An elbow stay holds up the fallen side of a tea cart's cabinet. This is its upper half, between a fixed pivot on the cabinet and the knee.

- Pivot centres are 95 mm apart. Both pins are 4 mm thick, with 2.4 mm between the face behind and the pin's head.
- A third 4 mm pin on the lower half is the stop. With the stay open, its centre lies 18 mm from the knee along this link and 7 mm to one side of the line between the pivots. The link must come to rest against it.
- The worst pull is 160 N at the fixed pivot, 3° off the line between the pivots, pressing the link against the stop.
- Closing folds the knee by up to 160°, with this link sliding flat past the other half.
- It shows when the cabinet is open and should match brass fittings.

Yearly need: 240.

The stop pin's near side is 5 mm from the line between the pivots, so a straight bar 10 mm wide touches it with its plain edge. No tab or bend is needed, and the link stays flat for folding.

I cut it by laser from 2 mm brass sheet, which leaves 0.4 mm of side play under the pin heads. The 4.3 mm holes turn freely on 4 mm pins. Beside a hole, 5.7 × 2 mm is left, so 160 N gives 14 MPa.

The stop adds bending. The pull's sideways part is 160 × sin 3° = 8.4 N, acting 77 mm from the stop: 650 Nmm over 33 mm³, or about 19 MPa. With 8 MPa of tension that makes 27 MPa, low for brass. The ends are rounded about the pivots, and tumbling takes off the burrs that fingers would find.

The part in FreeCAD (millimetres):

```python
"""Upper link."""

import math

import FreeCAD as App
import Part
from FreeCAD import Vector

BOARD = 15  # mahogany-faced plywood
FLOOR_Z = 427
DECK_Z = FLOOR_Z + BOARD
SHEET = 2
LINK_W = 10
ANCHOR_H = 10
PIVOT_HOLE = 4.3
STAY_FOOT = (295, DECK_Z + ANCHOR_H)  # (y, z)
STAY_TOP = (155, 580)
KNEE_ANGLE = 6
LINK_L = math.dist(STAY_FOOT, STAY_TOP) / 2 / math.cos(math.radians(KNEE_ANGLE / 2))

r = LINK_W / 2
z = -SHEET / 2
outline = Part.Wire([
    Part.LineSegment(Vector(0, -r, z), Vector(LINK_L, -r, z)).toShape(),
    Part.Arc(Vector(LINK_L, -r, z), Vector(LINK_L + r, 0, z), Vector(LINK_L, r, z)).toShape(),
    Part.LineSegment(Vector(LINK_L, r, z), Vector(0, r, z)).toShape(),
    Part.Arc(Vector(0, r, z), Vector(-r, 0, z), Vector(0, -r, z)).toShape(),
])
result = Part.Face(outline).extrude(Vector(0, 0, SHEET))
for x in (0, LINK_L):
    result = result.cut(Part.makeCylinder(PIVOT_HOLE / 2, SHEET + 2, Vector(x, 0, z - 1)))

Part.show(result)
```
